Left rear half of a hand staple gun's housing; 100,000 a year. Positions are (x from nose front, z above sole); y is from the centre plane.

- Steel chassis plate: outer face y 7.67, top edge z 60 to 64, slot x 114.9–116.4, z 5.35–10.65; lower arm's top z 13.4; notch 6.6 mm wide, open downward and up to z 50.6, for the screw boss at (98, 47.3).
- Nose shell: meets along (90.5, 0)–(84.5, 19.5) and (75.5, 41.5)–(54.5, 74.5); its 4.6 mm pegs enter at (64, 52.3) and (82.5, 8.2).
- Magazine rail: flanges to y 7.45, underside z 1.7; lugs to y 9.1 must stop at x 115.
- Release barb: rear face x 123, sloped 15°, y 10.65–12, z 3.5–9.5.
- Release body: x 125.5–153, z 0–14, out to y 13.5.
- Lock: 7.5 mm button at (129.5, 52.5) slides 7 mm forward and down at 30°; its catch has 6 mm wide guides to y 7.6, and a 4 mm thick hook on the centre plane that rises through the roof, within x 124.5–130.7 when locked.
- Rest pin: 3 mm, at (113, 50).
- Name window: x 100.5–126, z 16.5–19.5.
- Clip wires: z 23 and 39.
- ST2.9 screws from the far side: (98, 47.3), (145, 31), (144.5, 50.5).
- Fingers grip it; the handle lands with 300 N, shared by two shells.

The shell guides, stops and latches many pieces, so it is injection moulded in ABS, where ribs and pockets cost nothing extra per piece. Walls are 2 mm, but 1.2 mm outside the barb's pocket; the outside has 1.5° of draft, and everything draws from the centre plane.

The 300 N should not hang on plastic alone, so the roof lies on the chassis plate's top edge. One rib, 1.4 mm thick, does two jobs: it stops the rail's lugs at x 115, and its inner part enters the plate's slot as a key. A block behind it backs the stop.

The flank swells to 13.5 mm round the release, which makes room for a pocket with a 15° ledge. The barb catches there 1.2 mm deep, with 0.05 mm of play so that it can snap out.

The button slides in a recess 2 mm deep, whose rim stands out of the rounded grip. Behind it a 6.3 mm groove guides the catch, and its ends limit the travel to 7 mm. Ribs at z 23 and 39 hold the clip's wires in place.

CAD program (CadQuery, mm):

```python
"""Near rear shell."""

import cadquery as cq
from math import cos, radians, sin, tan

LENGTH, HEIGHT = 160, 95
THICK, HALF, WALL = 27, 11.5, 2
INNER = HALF - WALL
EDGE, BLEND = 3.5, 3  # rounds on the outline and at the finger opening
DRAFT, DRAFT_IN, DRAFT_RIB = 1.5, 3, 1
JOINT_GAP = 0.4
UPPER_JOINT = [(75.5, 41.5), (54.5, 74.5, 150), (33, HEIGHT + 0.5)]
LOWER_JOINT = [(90.5, 0), (84.5, 19.5)]
LIP_Z = 1.1
LIP_Y = 6
OPENING = [(65, 19, 120), (135, 19, 3), (135, 42, 5), (96, 40.5, 200), (60, 42, 25), (36, 47.5, 11), (36, 20.5, 12)]
CROWN = [(0, 0), (6, 0.9), (12, 3.4), (14, 4.7)]  # width, how far the opening has grown
REAR = [(50, 0), (151.5, 0), (155, 27, 190), (150, 65.5, 4), (113, 67.5, 400), (50, 61)]
CREASE, CREASE_DEPTH = [(50, 56), (113, 62.5, 400), (160, 60), (160, 75), (50, 75)], 0.6
FLARE = [(117.5, -9), (165, -9), (165, 16.5), (117.5, 16.5, 6)]  # the rear shells swell round the release
TONGUES = [[(58.5, 47.2, 3), (75.5, 47.2), (69, 57.4), (58.5, 57.4, 3)], [(77, 3.6, 3), (92.5, 3.6), (89.6, 13.2), (77, 13.2, 3)]]  # under the nose shells
TONGUE_PEGS, TONGUE_PEG_D = [(64, 52.3), (82.5, 8.2)], 4.6  # cast on the nose shells; they pass through the tongues into the chassis
REAR_SCREWS = [(98, 47.3), (145, 31)]
PILOT_D = 2.3
BOSS_D = 6.2
CHANNEL_IN = 11.7
CHANNEL_T = 0.91
RAIL_TRAVEL = 96
FLANGE_X = 13
LUG_L = 6
RAIL_STOP, KEY_T, KEY_Z = FLANGE_X + LUG_L + RAIL_TRAVEL, 1.4, (5.5, 10.5)  # a rib that stops the drawn rail, and keys each rear shell to the chassis
PLATE_T = 0.91
PLATE_IN = CHANNEL_IN / 2 + CHANNEL_T
PLATE_OUT = PLATE_IN + PLATE_T
REST_D = 3
LEAF_Z = 51.5
REST = (113, LEAF_Z - REST_D / 2)
ARM_TOP = 13.4  # top of the chassis plate's lower arm
LOCK_AT, LOCK_ANGLE, LOCK_TRAVEL = (129.5, 52.5), 30, 7
RECESS_W = 8
RECESS_S = (-9, 1.5)
RECESS_DEPTH = 2
DIMPLE_D = 3.5
RIM_W = 1.6
STEM_S = (0.8, 4.4)
STEM_V = 1.8
CATCH_T = 4
CATCH_PEGS = (1.4, 13)
CATCH_PEG_D = 6
HOOK = [(-5, 0, 1), (1.2, 0), (1.2, 17.2), (7.2, 20.7, 0.4), (1, 23, 1), (-4, 17.5, 2)]  # (x, z) from the locked button; its top is a lead-in
DETENT_POST = (12, -9.2)
RELEASE = [(125.5, 0, 1), (151.5, 0, 1), (153, 11.5, 10), (153, 14), (125.5, 14, 6)]
BARB_X = (120, 123)
BARB_Z = (3.5, 9.5)
BARB_Y = (9.4, 10.65)
BARB_H = 1.35
WEDGE, WEDGE_PLAY = 15, 0.05  # barbs and ledges meet on a slope, with room to snap out at the rail's front stop; in a tight tool the wings wedge the rail there
NAME_X, NAME_Z = (100.5, 126), (16.5, 19.5)
NAME_HALF, NAME_TAB = 4.8, (2.5, 6, 1.1)
NAME_NIB = (1.1, 3.6, 2.5)  # stands in the nail notch
CLIP_Z = 31
CLIP_SPAN = 16
CLIP_SOCKET = 142


def shape(corners):
    """An outline from corners (x, y), each with its radius if it is round."""
    points, ends = [cq.Vector(*c[:2]) for c in corners], []
    for k, (p, c) in enumerate(zip(points, corners)):
        come, go = (p - points[k - 1]).normalized(), (points[(k + 1) % len(points)] - p).normalized()
        reach = c[2] * tan(come.getAngle(go) / 2) if len(c) > 2 else 0
        ends.append((p - come * reach, come, p + go * reach))
    edges = []
    for k, (start, come, end) in enumerate(ends):
        if start != ends[k - 1][2]:
            edges.append(cq.Edge.makeLine(ends[k - 1][2], start))
        if start != end:
            edges.append(cq.Edge.makeTangentArc(start, come, end))
    return cq.Wire.assembleEdges(edges)


def grown(outline, by):
    return outline.offset2D(by, "intersection")[0]


def oval(at, length, width=None, angle=0):
    """A round-ended slot, or a circle."""
    place = cq.Workplane("XY").center(*at)
    return (place.slot2D(length, width, angle) if width else place.circle(length / 2)).val()


def oblong(x0, x1, z0, z1, *r):
    return shape([(x0, z0, *r), (x1, z0, *r), (x1, z1, *r), (x0, z1, *r)])


def side(y):
    """The side view's place, at a width on the near side."""
    return cq.Location(cq.Plane.named("XZ", (0, -y, 0)))


def prism(outline, start, end, draft=DRAFT):
    """A side-view outline drawn out on the near side, from one width to another, narrowing as it goes."""
    solid = cq.Solid.extrudeLinear(cq.Face.makeFromWires(outline), cq.Vector(0, 0, abs(end - start)), draft)
    if end < start:
        solid = solid.mirror("XY")
    return cq.Workplane(obj=solid.moved(side(start)))


def rounded(outline, half, radius, keep):
    """A drafted slab whose outer edges are rounded where keep says so."""
    return prism(outline, 0, half).faces("<Y").edges().filter(lambda e: keep(e.Center())).fillet(radius)


def on_lock(s, v=0):
    a = radians(LOCK_ANGLE)
    return LOCK_AT[0] + s * cos(a) - v * sin(a), LOCK_AT[1] + s * sin(a) + v * cos(a)


def lock_slot(s0, s1, width):
    return oval(on_lock((s0 + s1) / 2), s1 - s0 + width, width, LOCK_ANGLE)


def opening(wall):
    """The finger opening with its crowned flanks, or the wall's inside round it."""
    sections = [grown(shape(OPENING), grow + wall * (1 + y / 40) + 0.01).moved(side(y)) for y, grow in CROWN]
    return cq.Workplane(obj=cq.Solid.makeLoft(sections))


def pierced(slab):
    """A slab with the finger opening, blended into its flank."""
    return (
        slab.cut(opening(0))
        .faces("<Y")
        .edges()
        .filter(lambda e: 10 < e.Center().z < 55 and 51 < e.Center().x < 145)
        .fillet(BLEND)
    )


def pin_pad(at, d):
    """A ring that takes a pin's end and presses on the chassis."""
    return prism(oval(at, d + 4), INNER + 0.5, PLATE_OUT, DRAFT_IN).cut(prism(oval(at, d + 0.3), PLATE_OUT, INNER, DRAFT_IN))


def rail_gap(x0):
    """The sole is open between the lips that carry the rail."""
    return prism(oblong(x0, LENGTH, -3, 11), 0, LIP_Y, DRAFT_IN)


def rear_round(half, wall):
    outline = grown(shape(REAR), -wall) if wall else shape(REAR)
    return rounded(outline, half - wall, EDGE - wall, lambda c: c.x > 55 and c.z > 3)


def rear_screws():
    return [*REAR_SCREWS, on_lock(*DETENT_POST)]


def rear_outside():
    """The rear shell as a solid half, with all that the mould's cavity forms."""
    joint = [(x + JOINT_GAP, *rest) for x, *rest in LOWER_JOINT + UPPER_JOINT]
    bay_x, bay_z = RELEASE[0][0] - 0.6, RELEASE[-1][1] + 0.6  # under a heavy hand the rear post settles on the release
    flare = rounded(shape(FLARE), THICK / 2, 2, lambda c: c.x < 160 and c.z > -5).intersect(rear_round(THICK / 2, 0))
    rear = (
        pierced(rear_round(HALF, 0))
        .cut(prism(shape(CREASE), HALF, HALF - CREASE_DEPTH, 40))
        .union(flare)
        .intersect(prism(shape([(LENGTH, -5), (LENGTH, HEIGHT), *joint[:0:-1], (joint[0][0] + 1.5, -5)]), 0, THICK))
    )
    for t in TONGUES:
        rear = rear.union(prism(shape(t), 0, INNER - 0.05))
    for at in TONGUE_PEGS:
        rear = rear.cut(prism(oval(at, TONGUE_PEG_D + 0.15), INNER + 0.5, PLATE_OUT - 0.01, DRAFT_IN))
    rear = rear.cut(prism(shape([(bay_x, -5), (LENGTH, -5), (LENGTH, bay_z), (bay_x, bay_z, 6.6)]), THICK / 2 + 0.5, 0, DRAFT_RIB))
    # a nail notch at the name window
    rear = rear.cut(prism(shape([(NAME_X[0] - 4, 19.6), (NAME_X[0] + 0.5, 18.4), (NAME_X[0] + 0.5, 21)]), 0, 2.5, 1))
    rear = (
        rear.union(prism(lock_slot(*RECESS_S, RECESS_W + 2 * RIM_W + 1), 0, HALF, 3))  # the recess's rim stands out of the grip's crown
        .cut(prism(lock_slot(*RECESS_S, RECESS_W + 0.4), HALF + 1, HALF - RECESS_DEPTH, 3))
        .cut(prism(lock_slot(*RECESS_S, RECESS_W + 1.4), HALF, HALF - 0.8, 45))
    )
    slot = oblong(STEM_S[0] - LOCK_TRAVEL - 0.4, RECESS_S[1], -STEM_V - 0.4, STEM_V + 0.4, 0.5)
    slot = slot.moved(cq.Location((*LOCK_AT, 0), (0, 0, 1), LOCK_ANGLE))
    for gap in (oval(on_lock(RECESS_S[1]), RECESS_W - 0.1), slot):  # the stem's slot shows beside the button
        rear = rear.cut(prism(gap, HALF - 1, PLATE_OUT + 0.32, 3))
    return rear.cut(prism(oval(on_lock(RECESS_S[0] + 0.3), DIMPLE_D), HALF - RECESS_DEPTH, HALF - RECESS_DEPTH - 0.3, 60))


def rear_hollow():
    """All that the mould's core forms in a rear shell."""
    groove = (CATCH_PEGS[0] - LOCK_TRAVEL + 0.15, CATCH_PEGS[1] - 0.15)
    legs = [(CLIP_SOCKET, CLIP_Z + way * CLIP_SPAN / 2) for way in (-1, 1)]
    pocket = BARB_Y[1] + BARB_H + 0.3
    ledge_x = BARB_X[1] + WEDGE_PLAY - (HALF + 1 - BARB_Y[1]) * tan(radians(WEDGE))
    room = (
        rear_round(HALF, WALL)
        .union(prism(oblong(55, 148, LIP_Z + 0.25, 10), 0, INNER))
        .cut(opening(WALL))
        .union(rail_gap(60))
        .union(prism(oblong(BARB_X[0] - 0.6, 128, LIP_Z + 0.25, 13), 0, BARB_Y[1] + 0.15))
        .union(prism(oblong(BARB_X[0] - 0.6, BARB_X[1] + 1, LIP_Z + 0.25, 11), 0, pocket))
        .cut(prism(oblong(ledge_x, 130, -2, 15), HALF + 1, BARB_Y[1] + 0.15, WEDGE))  # the ledge that the barb catches
        .union(prism(oblong(LOCK_AT[0] + HOOK[0][0] - LOCK_TRAVEL + 0.4, LOCK_AT[0] + HOOK[1][0] + 0.4, 60, 70), 0, CATCH_T / 2 + 0.3))
        .union(prism(oblong(NAME_X[0] - 0.2, NAME_X[1] + 0.2, 14, 22), 0, NAME_HALF + 0.1))
    )

    inside = pin_pad(REST, REST_D)
    for at in rear_screws():  # bosses that meet on the centre plane
        inside = inside.union(prism(oval(at, BOSS_D + 0.5), INNER + 0.5, 0, 1.5))
    for t in TONGUES:
        inside = inside.union(prism(grown(shape(t), 0.3), INNER + 0.5, PLATE_OUT, DRAFT))
    for z, y in (((0, 17), PLATE_OUT), (KEY_Z, PLATE_IN + 0.1)):
        inside = inside.union(prism(oblong(RAIL_STOP, RAIL_STOP + KEY_T, *z), INNER + 0.5, y, 0.5))
    inside = inside.union(prism(oblong(RAIL_STOP + 0.5, RELEASE[0][0], 0, BARB_Z[0] - 0.3), THICK / 2, PLATE_OUT, 0.5))  # backs the stop, and the lip under the drawn rail
    for x in (NAME_X[0] - 2, NAME_X[1] + 0.6):
        inside = inside.union(prism(oblong(x, x + 1.4, ARM_TOP + 0.1, 19), INNER + 0.5, 0, 0.5))
    guide = prism(lock_slot(*groove, CATCH_PEG_D + 3.7), INNER + 0.5, CATCH_T / 2 + 0.2, 0.5)
    inside = inside.union(guide.cut(prism(lock_slot(*groove, CATCH_PEG_D + 0.3), 1, INNER + 1, 0.5)))
    x, z = on_lock(groove[1])
    inside = inside.union(prism(oblong(x - 3, x + 3.5, z + CATCH_PEG_D / 2 + 0.4, z + 7), INNER + 0.5, CATCH_T / 2 + 0.3, 0.5))  # ties the groove to the roof
    inside = inside.union(prism(lock_slot(*RECESS_S, RECESS_W + 3), INNER + 0.5, PLATE_OUT + 0.33, 3))
    for x, z in legs:  # keep the clip in its sockets
        inside = inside.union(prism(oblong(x + 2, LENGTH, z - 0.7, z + 0.7), INNER + 0.5, 0, 0.5))

    hollow = room.cut(inside)
    for at in rear_screws():  # pilot holes
        hollow = hollow.union(prism(oval(at, PILOT_D + 0.1), 0, INNER, DRAFT_RIB))
    return hollow.union(
        prism(oblong(NAME_X[0] - NAME_TAB[0] - 0.2, NAME_X[1] + NAME_TAB[0] + 0.2, NAME_Z[0] - 0.1, NAME_Z[0] + NAME_TAB[2] + 0.1), 0, NAME_TAB[1] / 2 + 0.1, 0.5)
    ).union(prism(oblong(NAME_X[0] - NAME_TAB[0] - 0.1, NAME_X[0], NAME_Z[0] + 0.5, 22), 0, NAME_NIB[1] / 2 + 0.2))


result = rear_outside().cut(rear_hollow())
```
